Inside a drone's round body six upright ribs stand 60° apart. This part joins the tops of two neighbours, and five of the six gaps have one. It also gives the plastic rim above something to rest on.

Heights are from the plane of the arms; sideways places are from the middle of the gap.
- Ribs: 5 mm thick, inner edges upright at 190 mm from the craft's centre. M3 threads in those edges: at 44 mm for this part on the anticlockwise rib, at 32 mm on the clockwise one. The next gap's part uses the other thread.
- Rim: plastic, which swells with damp; its underside is flat at 66 mm, from 165 to 183 mm from the craft's centre.
- In one gap it carries a latch block on two M3 screws, 6 and 26 mm clockwise, at 48 mm. In another a 10 mm strap holds a cable connector, 17 mm clockwise, its top at about 60 mm.
- Load: up to 260 N along the part in flight, either way, and up to twice that in a hard landing.
- Quantity: 500 a year.

One part serves all five gaps if it carries the holes for latch and strap everywhere, so there is nothing to mix up in assembly.

It is 1 mm 5052-H32 sheet, laser-cut and folded; this alloy takes a bend radius equal to its thickness. The web runs straight between the ribs, and an ear at each end is bent 30° to lie on the rib's edge. The ears are 11 mm wide and their screws 12 mm apart in height. Two neighbouring ties thus share one 5 mm edge with 1 mm between them.

The smallest whole section is an ear at its screw hole: (11 - 3.4) x 1 mm carries 520 N at 68 MPa of plain tension. Bending at the fold adds to that and is to be tested.

The web is pulled harder beside the slot next to the 44 mm screw. Only 3.5 mm of sheet is left above that slot, and 7.5 mm below it. The line between the two screws passes there at 42.1 mm, and the strips' middles are at 47.75 and 30.25 mm, so the upper strip takes 520 x 11.85 / 17.5 = 350 N, at 100 MPa. The sheet yields at about 190 MPa.

A flange, 90 mm wide, is folded outward along the top. It stiffens the web against buckling and ends at 65 mm, which leaves 1 mm under the rim for an elastic bond that lets the plastic move. Three slots lighten the web.

The ear holes set the ribs' spacing, so they are drilled in a jig after folding.

CAD program (OpenSCAD, mm):

```openscad
// Wall tie.

$fn = 96;
eps = 0.01;

M3_CLEAR = 3.4;
WALL = 1.5;
LAND_Z = 67.5;
SKIN_BOND = 1;  // elastic adhesive, gunned into this gap while shims set it, lets the plastic rim swell and shrink on the ties
RIM_Z = LAND_Z - WALL - SKIN_BOND;
RIB_SPINE = 190;
SPINE_SCREWS = [44, 32, -11];
TIE_T = 1;
EAR = 3.8;
EAR_W = 11;
EAR_TIP = 4.5;
TIE_HALF = 87;
TIE_FLANGE = [90, 9];
TIE_CORNER = RIB_SPINE * sin(30) - EAR * cos(30);
TIE_WINDOW = [32, 12];
TIE_WINDOWS = [[15, 42], [55, 40], [-52, 40]];
LATCH_AT = [-16, -156];
BLOCK_SCREWS = [[-10, 48], [10, 48]];
QS8 = [34, 15, 34];
QS8_Z = 42;
QS8_STRAP = [10, 1.2];
QS8_STRAP_AT = -17;

TIE_EARS = [[1, SPINE_SCREWS[0]], [-1, SPINE_SCREWS[1]]];  // side, height

bend = TIE_CORNER - 2 * TIE_T * tan(15);
top = RIM_Z - 2 * TIE_T;
reach = EAR - 2 * TIE_T * tan(15) + EAR_TIP;


module slot(length, width) {
    hull()
        for (side = [-1, 1])
            translate([side * (length - width) / 2, 0])
                circle(d = width);
}


// The flat leg beyond a bend, with a round tip; it runs back over the bend too.
module leg(width, length, back, tip = 2) {
    hull() {
        translate([-width / 2, -back])
            square([width, back + eps]);
        for (side = [-1, 1])
            translate([side * (width / 2 - tip), length - tip])
                circle(tip);
    }
}


// A bend and its leg: the bend starts on the x axis and runs on along y; a positive angle folds up.
module fold(width, length, angle, thick, radius) {
    turn = abs(angle);
    outer = radius + thick;
    steps = ceil($fn * turn / 360);
    along = (length + eps) * [cos(turn), sin(turn)];
    function arc(r) = [for (i = [0:steps]) r * [sin(turn * i / steps), -cos(turn * i / steps)]];
    inside = arc(radius);

    translate([0, 0, angle > 0 ? 0 : thick])
        mirror([0, 0, angle > 0 ? 0 : 1])
            translate([0, 0, outer])
                intersection() {
                    rotate([90, 0, 90])
                        linear_extrude(width + 2 * eps, center = true)
                            polygon(concat(
                                [[-eps, -outer]],
                                arc(outer),
                                [outer * [sin(turn), -cos(turn)] + along,
                                 radius * [sin(turn), -cos(turn)] + along],
                                [for (i = [steps:-1:0]) inside[i]],
                                [[-eps, -radius]]
                            ));
                    rotate([turn, 0, 0])
                        linear_extrude(4 * outer, center = true)
                            leg(width, length, 2 * outer);
                }
}


// A web from rib to rib, with ears for the spines and a flange under the rim. x runs along it, anticlockwise from the gap's middle,
// y up from the plane of the arms, z outward from the web's inner face, which is 165.4 from the craft's centre.
module wall_web() {
    heights = [for (ear = TIE_EARS) ear[1]];
    low = min(heights) - EAR_W / 2;
    high = max(heights) + EAR_W / 2;
    half = TIE_FLANGE[0] / 2;
    polygon([
        [-TIE_HALF, low], [TIE_HALF, low], [TIE_HALF, high], [half + 20, high],
        [half, top], [-half, top], [-half - 20, high], [-TIE_HALF, high]
    ]);
    for (ear = TIE_EARS)
        translate([ear[0] * bend / 2, ear[1]])
            square([bend, EAR_W], center = true);
}


// One of the five carries the latch block, and one the strap of the battery socket.
module tie_web() {
    difference() {
        wall_web();
        for (at = TIE_WINDOWS)
            translate(at)
                slot(TIE_WINDOW[0], TIE_WINDOW[1]);
        for (at = BLOCK_SCREWS)
            translate([LATCH_AT[0] + at[0], at[1]])
                circle(d = M3_CLEAR);
        translate([QS8_STRAP_AT, QS8_Z + QS8[0] / 2 + QS8_STRAP[1] / 2])
            slot(QS8_STRAP[0] + 4, 2);
    }
}


// Their mouths are on the side of the ribs' edges, which lie on the radius RIB_SPINE.
module ear_holes() {
    for (ear = TIE_EARS)
        translate([ear[0] * RIB_SPINE * sin(30), ear[1], TIE_T - EAR * sin(30)])
            rotate([0, ear[0] * 30, 0])
                translate([0, 0, -2 * TIE_T])
                    cylinder(d = M3_CLEAR, h = 2 * TIE_T + eps);
}


difference() {
    union() {
        linear_extrude(TIE_T)
            tie_web();
        for (ear = TIE_EARS)
            translate([ear[0] * bend, ear[1], 0])
                rotate([0, 0, -90 * ear[0]])
                    fold(EAR_W, reach, -30, TIE_T, TIE_T);
        translate([0, top, 0])
            fold(TIE_FLANGE[0], TIE_FLANGE[1], 90, TIE_T, TIE_T);
    }
    ear_holes();
}
```
